At the end of a robot's metal coupling arm, the jaw catches a trolley's 25 mm steel pin and houses a live contact (24 V, 20 A) that the pin presses in.

Measured along the arm from the contact's axis, and inward from the arm's outer edge:
- The arm is 15 mm thick. A recess from above, −58.2 to 56.2 mm and 72.2 mm deep inward, leaves 7 mm. M4 threads are at −49 and 45 mm, 20 and 60 mm in.
- Below the recess the arm is open: a 70° V, 92.4 mm wide at the outer edge, then a slot 26.4 mm wide on the axis, past 108 mm. On the plus side of the V the arm's own edge is cut back by 10.2 mm through its full thickness, and the jaw makes up the edge there.
- The pin seats with its centre 38 mm in, and may arrive 25 mm off along the arm.
- Contact: shaft 7.9 mm, head 11 × 3 mm, travel 7 mm, its tip 45 mm in when out. Clip and spring, 12 mm across, need 30 mm.
- A flank takes 690 N square to its face.
- 40 a year, indoors.

The jaw must insulate the contact from the arm, let it slide, and survive a steel pin rubbing in. Acetal does all three and mills cleanly, so the shaft runs directly in an 8 mm bore.

The V opens at 70° to an 84 mm mouth, which takes the pin up to 29 mm off. It is cut through the full 15 mm, so at 690 N the flank bears 46 N per millimetre. The pin touches about 2 mm from the throat's edge, close but still on the flank.

The throat is 18 mm wide and ends 55 mm in. There the contact's head bottoms after its 7 mm. The seated pin presses it in by 5.7 mm. A pocket 30 mm long holds clip and spring, and its front wall stops the clip.

The upper 8 mm spreads over the arm's recess and takes four countersunk screws. The lower 7 mm passes through the arm and lines its V with 3.3 mm of plastic.

CAD program (build123d, mm):

```python
"""Left jaw.

x runs along the arm, with the contact's axis at 326. y runs inward, with the arm's outer edge at -32. z runs up from the arm's underside.
"""

import functools
import math
from build123d import *

DOWN = (Align.CENTER, Align.CENTER, Align.MAX)
CLEAR = {3: 3.4, 4: 4.5, 5: 5.5, 6: 6.6, 8: 9.0}  # clearance holes
SUNK = 2.25  # countersink diameter over screw diameter, for ISO 10642
ARM_T = 15
ARM_EDGE = -32
JAW_U = 326
V_APEX = 28
V_ANGLE = 70
JAW_X = (268, 382)
JAW_BACK = 40
LEDGE_T = 7
JAW_SCREWS = ((277, -12), (277, 28), (371, -12), (371, 28))
THROAT_HALF, THROAT_V, TAIL_HALF, TAIL_V, HORN_V = 9, 23, 13, 76, -22
SPRING_V = (36, 66)
CONTACT_D = 8


def outline(points):
    """A flat outline through corners (x, y) or (x, y, radius)."""
    turning = sum(a[0] * b[1] - b[0] * a[1] for a, b in zip(points, points[1:] + points[:1]))
    with BuildSketch() as flat:
        Polygon(*[p[:2] for p in (points if turning > 0 else points[::-1])], align=None)
        for x, y, *radius in points:
            if radius:
                fillet(flat.vertices().sort_by_distance((x, y, 0))[0], radius[0])
    return flat.sketch


def window(xs, ys, radius):
    return outline([(xs[0], ys[0], radius), (xs[1], ys[0], radius), (xs[1], ys[1], radius), (xs[0], ys[1], radius)])


def holes(points, d):
    """Round holes in the sketch that is being drawn."""
    with Locations(*points):
        Circle(d / 2, mode=Mode.SUBTRACT)


def facing(point, way, x=None):
    """A place whose z points that way."""
    return Plane(origin=point, x_dir=x, z_dir=way).location


def bore(places, d, depth):
    """Holes that run from each place down its z, in the piece that is being built."""
    with Locations(*places):
        Cylinder(d / 2, depth, align=DOWN, mode=Mode.SUBTRACT)


def sink(places, across):
    """90 degree countersinks and lead-ins."""
    with Locations(*places):
        Cone(0, across / 2, across / 2, align=DOWN, mode=Mode.SUBTRACT)


def level(points, z):
    return [(x, y, z) for x, y in points]


def v_half(v):
    """Half the V's width at v."""
    return (V_APEX - v) * math.tan(math.radians(V_ANGLE / 2))


THROAT_START = V_APEX - THROAT_HALF / math.tan(math.radians(V_ANGLE / 2))
LINER = TAIL_HALF - THROAT_HALF  # the jaw lines the arm's own V by this much


@functools.cache
def make_left_jaw():
    front, back = JAW_U - TAIL_HALF, JAW_U + TAIL_HALF
    with BuildPart() as jaw:
        with BuildSketch(Plane.XY.offset(LEDGE_T)):  # what lies in the rebate
            add(outline([(JAW_X[0], ARM_EDGE), (JAW_X[1], ARM_EDGE, 1), (JAW_X[1], JAW_BACK, 4), (back, JAW_BACK, 3.2), (back, TAIL_V, 2), (front, TAIL_V, 2), (front, JAW_BACK, 3.2), (JAW_X[0], JAW_BACK, 4)]))
            holes(JAW_SCREWS, CLEAR[4])
        extrude(amount=ARM_T - LEDGE_T)
        with BuildSketch():  # the liner and the contact's housing, which pass through the arm
            add(outline([(JAW_U - v_half(ARM_EDGE) - LINER, ARM_EDGE), (JAW_X[1], ARM_EDGE, 1), (JAW_X[1], HORN_V), (JAW_U + v_half(HORN_V) + LINER, HORN_V, 3.2), (back, THROAT_START, 4), (back, TAIL_V, 2), (front, TAIL_V, 2), (front, THROAT_START, 4)]))
        extrude(amount=LEDGE_T)
        with BuildSketch():  # the V for a trolley pin of 25, and the spring's room
            out = ARM_EDGE - 5
            add(outline([(JAW_U - v_half(out), out), (JAW_U + v_half(out), out), (JAW_U + THROAT_HALF, THROAT_START), (JAW_U + THROAT_HALF, THROAT_V, 3.2), (JAW_U - THROAT_HALF, THROAT_V, 3.2), (JAW_U - THROAT_HALF, THROAT_START)]))
            add(window((JAW_U - 9.5, JAW_U + 9.5), SPRING_V, 3.2))
        extrude(amount=ARM_T, mode=Mode.SUBTRACT)
        sink(level(JAW_SCREWS, ARM_T), SUNK * 4)
        bore([facing((JAW_U, TAIL_V, ARM_T / 2), (0, 1, 0))], CONTACT_D, TAIL_V - THROAT_V + 1)
    return jaw.part


result = make_left_jaw()
```
